- Rear half of a switch handle, clamped to the inside of a cabinet door up to 3 mm thick. It carries the hub, a door catch and a cup.
- Distances count back from the door's inner face.
- Two M4 screws, turned from the front, arrive at opposite corners of a 48 mm square; nuts ISO 4032.
- Hub: journal 14.2 mm across at the door, 14.7 at 20 mm. Its flange stands at 23.3 mm, or 20.3 in a 3 mm door.
- Cup: M34 x 1.5 inside, rim 38 mm across at 12.5 mm.
- Catch: steel, 10 mm wide, lying at 3 to 5 mm, pushed in from the side. Its tip is 3.8 mm from the axis, its 14 mm head starts at 19 mm, and its 2.2 mm tapping screw sits at 12.3 mm.
- Pulling the locked door forces the catch's tip backwards.
- Handle at most 75 mm square.
- 50,000 a year.

Three things hang on this plate. The catch reaches inside the hub, so it has to go in from the side once the hub is in place. That asks for one slide in the mould. It forms a 20 x 3 mm slot in the edge and, behind it, windows of 10.4 x 2.2 mm that guide the blade. A rib whose outer face is at 19 mm stops the catch's head and so sets its tip. The pull of a locked door presses the blade onto the plate's own plastic.

I mould it in PA6 with 30% glass, stiff enough for clamping and for the M34 thread.

The hub runs in a tube that tapers with it, with 0.15 to 0.2 mm of clearance, depending on the door's thickness. The tube ends 20.1 mm behind the door, just short of the flange in a 3 mm sheet.

The skin is 2 mm and the nut pockets are 3 mm deep, so the plastic is thickened to 5 mm there. The hexagons keep the nuts from turning while the screws are driven from the front. The outline is 64 mm square, cored and ribbed towards the door.

CAD program (build123d, mm):

```python
"""Back plate. z = 0 is its rear face and z runs towards the door, whose inner face lies at z = 8.5."""

from build123d import *

DRAFT = 0.5
ROUND_DRAFT = 0.7
FIT = 0.2
PLATE, PLATE_R, PLATE_T, SKIN, BOLT_SQUARE, BOLT_HOLE = 64, 5, 8.5, 2, 48, 4.5  # the door has the same four holes
PLATE_BAND, PLATE_STEP = 2.5, 0.3
NUT_AF = 7
NUT_SEAT = 3
DOOR = 3
SLOT_W, SLOT_H = 20, 3
CATCH_W = 10
CATCH_T = 2
CATCH_Z = 3.5
CATCH_X = (3.8, 19, 23)
CATCH_SCREW_X = 12.3
CATCH_PILOT = 1.8
CATCH_BOSS = 5
COLLAR_D = 40
COLLAR_H = 4
CUP_END = 18.5
CUP_THREAD = 34
SPIGOT_END = 9
HUB_D = 14
HUB_FLANGE = (SKIN + FIT - CUP_END, SKIN + FIT + 1.5 - CUP_END)


def up(z):
    return Plane.XY.offset(z)


def down(z):
    """A sketch plane that faces the back; its y runs against Y."""
    return Plane((0, 0, z), x_dir=(1, 0, 0), z_dir=(0, 0, -1))


def span(x0, x1, y0, y1, mode=Mode.ADD):
    """A rectangle given by its edges."""
    with Locations(((x0 + x1) / 2, (y0 + y1) / 2)):
        Rectangle(abs(x1 - x0), abs(y1 - y0), mode=mode)


def catch_way():
    """The slot in the back plate's side, and the two windows behind it that guide the catch."""
    with BuildPart(mode=Mode.PRIVATE) as way:
        with BuildSketch(Plane.YZ.offset(CATCH_X[2] + 2)), Locations((0, CATCH_Z + CATCH_T / 2)):
            Rectangle(SLOT_W, SLOT_H)
        extrude(amount=PLATE / 2)
        with BuildSketch(Plane.YZ.offset(CATCH_X[0])), Locations((0, CATCH_Z)):
            Rectangle(CATCH_W + 2 * FIT, CATCH_T + FIT, align=(Align.CENTER, Align.MIN))
        extrude(amount=PLATE / 2)
    return way.part


tube, rib_at = HUB_FLANGE[1] + DOOR + FIT, CATCH_X[1] - 0.75
bolts = (BOLT_SQUARE, BOLT_SQUARE, 2, 2)
with BuildPart() as plate:
    for step, depth in ((0, PLATE_BAND), (PLATE_STEP, PLATE_T)):
        with BuildSketch(down(PLATE_T)):
            RectangleRounded(PLATE - 2 * step, PLATE - 2 * step, PLATE_R - step)
        extrude(amount=depth, taper=1)
    fillet(plate.edges().group_by(Axis.Z)[0], 0.8)
    # Cored and ribbed towards the door
    with BuildSketch(down(PLATE_T)):
        RectangleRounded(PLATE - 2 * SKIN, PLATE - 2 * SKIN, PLATE_R - SKIN)
    extrude(amount=PLATE_T - SKIN, taper=1, mode=Mode.SUBTRACT)
    with BuildSketch(up(SKIN)):
        Circle(HUB_D / 2 + 2.5)
    with BuildSketch(up(SKIN)), GridLocations(*bolts):
        Circle(BOLT_HOLE / 2 + 1.4)
    for turn in (0, 90):
        with BuildSketch(up(SKIN).rotated((0, 0, turn))), GridLocations(2 * rib_at, 0, 2, 1):
            Rectangle(1.5, PLATE - SKIN)
    extrude(amount=PLATE_T - SKIN, taper=DRAFT)
    with BuildSketch(up(SKIN)), GridLocations(*bolts):
        RectangleRounded(12.4, 12.4, 1)
    extrude(amount=NUT_SEAT)
    # Collar under the cup, and fine rays round it
    with BuildSketch(down(0)):
        Circle(COLLAR_D / 2)
        Circle(COLLAR_D / 2 - 1.6, mode=Mode.SUBTRACT)
    extrude(amount=COLLAR_H, taper=1)
    with BuildSketch(down(0)):
        for start in (0, 30, 45, 60):
            with PolarLocations(24.5, 4, start):
                Rectangle(8, 0.8)
    extrude(amount=0.25)
    # Spigot M34 x 1.5 for the cup, and the hub's bearing
    with BuildSketch(down(0)):
        Circle(CUP_THREAD / 2)
    extrude(amount=SPIGOT_END)
    with BuildSketch(up(-SPIGOT_END)):
        Circle(CUP_THREAD / 2 - SKIN)
    extrude(amount=SPIGOT_END, taper=1, mode=Mode.SUBTRACT)
    with BuildSketch(down(0)):
        Circle(HUB_D / 2 + 2.5)
    extrude(amount=-tube, taper=1)
    with BuildSketch(up(tube)):
        Circle(HUB_D / 2 + 0.55)
    extrude(amount=PLATE_T - tube, taper=ROUND_DRAFT, mode=Mode.SUBTRACT)
    with BuildSketch(), GridLocations(*bolts):  # pockets for ISO 4032 M4
        RegularPolygon(NUT_AF / 2 + 0.1, 6, major_radius=False)
    extrude(amount=NUT_SEAT, mode=Mode.SUBTRACT)
    with Locations((0, 0, PLATE_T)), GridLocations(*bolts):
        Hole(BOLT_HOLE / 2)
    # Seat of the door catch and boss for its screw
    for z, reach in ((SKIN, CATCH_Z - SKIN), (0, -CATCH_BOSS)):
        with BuildSketch(up(z)):
            span(HUB_D / 2 + 1.5, CUP_THREAD / 2 - 1.5, -CATCH_BOSS / 2, CATCH_BOSS / 2)
        extrude(amount=reach, taper=1)
    with Locations((CATCH_SCREW_X, 0, CATCH_Z)):
        Hole(CATCH_PILOT / 2, CATCH_Z + CATCH_BOSS)
    add(catch_way(), mode=Mode.SUBTRACT)

result = plate.part
```
